The drive of our circuit breaker sits between two 5 mm steel plates, which must stand parallel and 62 mm apart, because the shafts' bearings sit in both. Four equal supports hold them, at the corners of a 282 × 269 mm rectangle. At each corner both plates have a Ø9 hole in line, 15 mm from the nearest edge. The front plate must come off for service.

Only the rear plate is fixed to the cabinet. The two main springs push on the shafts 35 mm behind the rear bearings, and the bearings are 68 mm apart. With both springs compressed, 5.1 and 2.7 kN, the front plate is therefore pushed sideways with up to (5.1 + 2.7) × 35/68 = 4 kN. Assume that the four supports share it equally.

Dry indoor air, for decades. Yearly need: 2400.

Each support carries 1 kN sideways and is clamped at both ends, so it bends with 1 kN × 62/2 mm = 31 N m. A Ø16 bar with an M8 hole and a 0.5 mm chamfer at its end has a section modulus of 304 mm³ there, which gives 102 MPa. Free-cutting steel bears that easily, and it suits a part that is mostly turning and tapping. Zinc plating protects it.

The form is a plain cylinder, 62 mm long. Its two faces set the distance between the plates, so all four must be turned to the same length. Ø16 also leaves a ring 3 mm wide, inside the chamfer, to seat on the plate round each Ø9 hole, and stays well inside the plate's edge.

Both ends are tapped M8, 19 mm deep. Screws from outside then hold each plate separately, and the front one can be taken off while the rear one stays fixed to its pillars. Before that, the motor must be switched off, the breaker open and its closing spring discharged, and each main spring blocked with a 4 mm pin through the rear plate and the spring's guide. Even at their longest the springs push with 2.3 and 0.75 kN, and unblocked they would throw the loosened front plate sideways with up to (2.3 + 0.75) × 35/68 = 1.6 kN.

The part in FreeCAD (millimetres):

```python
"""Plate pillar."""

import FreeCAD as App
import Part
from FreeCAD import Vector


def layer(start, thickness):
    return start, start + thickness


def thick(span):
    return span[1] - span[0]


PILLAR_TAP = (8, 19)
FRONT_PLATE_Y, REAR_PLATE_Y = layer(35, 5), layer(102, 5)
BAY_Y = (FRONT_PLATE_Y[1], REAR_PLATE_Y[0])
PLATE_PILLAR_D = 16


def drill(shape, place, direction, diameter, depth):
    """A hole from a place along a direction, to a depth, with the drill's point."""
    hole = Part.makeCylinder(diameter / 2, depth, place, direction)
    point = Part.makeCone(diameter / 2, 0, 0.3 * diameter, place + direction * depth, direction)
    return shape.cut(hole).cut(point)


edge = 0.5
length = thick(BAY_Y)

piece = Part.makeCylinder(PLATE_PILLAR_D / 2, length)
rims = [e for e in piece.Edges if isinstance(e.Curve, Part.Circle)]
piece = piece.makeChamfer(edge, rims)

piece = drill(piece, Vector(0, 0, 0), Vector(0, 0, 1), *PILLAR_TAP)
piece = drill(piece, Vector(0, 0, length), Vector(0, 0, -1), *PILLAR_TAP)

result = piece
Part.show(result)
```
